- Two of these hold the plates of a small gauge movement parallel, 4.2 mm apart.
- Plates: 1.6 mm brass with 2.6 mm holes. The front holes are countersunk at 90 degrees to 3.6 mm.
- A dial lies on the front plate, so that end must finish flush. Behind the back plate there are several millimetres of free space.
- One pillar anchors a hairspring: its 0.1 mm ribbon is hooked for a 4 mm post and soldered.
- The other stops a toothed sector during assembly, also at a 4 mm diameter, with well under 1 N.
- The joint is permanent and must not loosen under vibration, dry or in glycerine.
- 120,000 a year, two per gauge.

The spring's hook and the sector's stop both call for a 4 mm body. Its length of 4.2 mm sets the plate gap, and its shoulders bear on a ring 0.7 mm wide round each 2.6 mm hole.

Each end has a 2.5 mm tenon, which is riveted. At the back it forms a head 3.6 mm across and 0.6 mm high. At the front the metal spreads into the countersink and ends level with the plate, clear of the dial. The program draws both ends as riveted. The blank's tenons are straight, 2.95 mm long at the back and 1.95 mm at the front, which is just enough metal to fill the holes and form these ends.

At 120,000 a year cold heading suits this stepped shape, since it wastes no bar and needs no undercut. Brass C260 is ductile enough to be headed and then riveted, and it takes the hairspring's solder.

CAD program (FreeCAD, mm):

```python
"""Pillar, drawn as riveted; the blank has straight tenons."""

import FreeCAD as App
import Part
from FreeCAD import Vector

STEM_Z = 14
FLATS = 22
DIAL_Z = 32.4
PLATE_T, BACK_Z = 1.6, STEM_Z + FLATS / 2
FLOOR_Z, FRONT_Z = BACK_Z + PLATE_T, DIAL_Z - PLATE_T
GAP = FRONT_Z - FLOOR_Z
PILLAR_D = 4
TENON_D = 2.5
SINK_D = 3.6


def stepped(start, *steps):
    """A round piece that rises from z = start in steps of (diameter, top)."""
    pieces = []
    z = start
    for d, top in steps:
        pieces.append(Part.makeCylinder(d / 2, top - z, Vector(0, 0, z)))
        z = top
    return pieces[0].multiFuse(pieces[1:])


sink = (SINK_D - TENON_D) / 2
pillar = stepped(-PLATE_T - 0.6, (SINK_D, -PLATE_T), (TENON_D, 0), (PILLAR_D, GAP), (TENON_D, GAP + PLATE_T))
head = Part.makeCone(TENON_D / 2, SINK_D / 2, sink, Vector(0, 0, GAP + PLATE_T - sink))

result = pillar.fuse(head).removeSplitter()
Part.show(result)
```
